An axle under a heavy carrier rocks 3 degrees each way about a pin, so that its wheels share the load on uneven floors. The pin passes through two lugs, each 40 mm thick and bored 45, whose inner faces are 154 mm apart. Between them the axle's block turns on two greased bronze bushes, 45 bore and 45 long, centred 50.5 mm each side of the middle. The load is 125 kN, straight up. A keeper plate 8 mm thick, screwed to one lug's outer face, must stop the pin from turning or sliding; its straight edge can come to within 15.6 mm of the pin's axis. The place is wet and dirty, and 80 pins are needed a year.

With half the load in each lug and bush, the lever between their centres is 97 − 50.5 = 46.5 mm. Bending is then 62,500 x 46.5 / 8,950 = 325 MPa, which calls for heat-treated 42CrMo4. The bushes see 62,500 / (45 x 45) = 31 MPa at a slow rocking motion, so the surface is induction hardened and ground.

The pin is ground to 44.94 mm, a running fit that slides in by hand. It is 250 long: flush with one lug and 16 mm proud of the other. In that proud end a flat-bottomed slot, 8.4 wide and 7 deep, takes the keeper. One slot on one side locks both turning and sliding, and it lies outside the loaded length. A 2 mm chamfer leads the pin through the bushes.

CAD program (build123d, mm):

```python
"""Rocker pin."""

from build123d import *

PIN_D = 45
LUG_T = 40
LUG_Y = 77
KEEPER_T = 8
KEEPER_BITE = 7
RUN = 0.06
CUT = Mode.SUBTRACT


def top(z):
    return Plane.XY.offset(z)


def span(x0, x1, y0, y1, r=0, mode=Mode.ADD):
    """A rectangle between limits, in the open sketch."""
    with Locations(((x0 + x1) / 2, (y0 + y1) / 2)):
        if r:
            RectangleRounded(abs(x1 - x0), abs(y1 - y0), r, mode=mode)
        else:
            Rectangle(abs(x1 - x0), abs(y1 - y0), mode=mode)


def block(w, h, z0, z1, r=0, spots=((0, 0),), mode=Mode.ADD):
    """Upright boxes with corner radius r, in the open part."""
    with BuildSketch(top(z0)) as outline:
        for x, y in spots:
            span(x - w / 2, x + w / 2, y - h / 2, y + h / 2, r)
    extrude(outline.sketch, z1 - z0, dir=(0, 0, 1), mode=mode)


def half_section(profile):
    """The (radius, z) corners of a profile that is given as (diameter, z) or (diameter, z, chamfer)."""
    points, out = [Vector(p[0] / 2, p[1]) for p in profile], []
    for k, (p, given) in enumerate(zip(points, profile)):
        if len(given) == 3:
            out += [p + (q - p).normalized() * given[2] for q in (points[k - 1], points[(k + 1) % len(points)])]
        else:
            out.append(p)
    return [(p.X, p.Y) for p in out]


def turned(profile, grooves=(), arc=360, mode=Mode.ADD):
    """Revolves a profile about z; grooves are (root diameter, from, to)."""
    with BuildSketch(Plane.XZ) as section:
        Polygon(*half_section(profile), align=None)
        for d, z0, z1 in grooves:
            span(d / 2, d, z0, z1, mode=CUT)
    revolve(section.sketch, Axis.Z, arc, mode=mode)


PIN_HALF = LUG_Y + LUG_T
ROCKER_PIN = [(0, -PIN_HALF), (PIN_D - RUN, -PIN_HALF, 2), (PIN_D - RUN, PIN_HALF + 2 * KEEPER_T, 1), (0, PIN_HALF + 2 * KEEPER_T)]
KEEPER_SLOT = (PIN_HALF - 0.1, PIN_HALF + KEEPER_T + 0.3)

with BuildPart() as pin:
    turned(ROCKER_PIN)
    block(2 * PIN_D, 2 * KEEPER_BITE, *KEEPER_SLOT, spots=[(0, PIN_D / 2)], mode=CUT)

result = pin.part
```
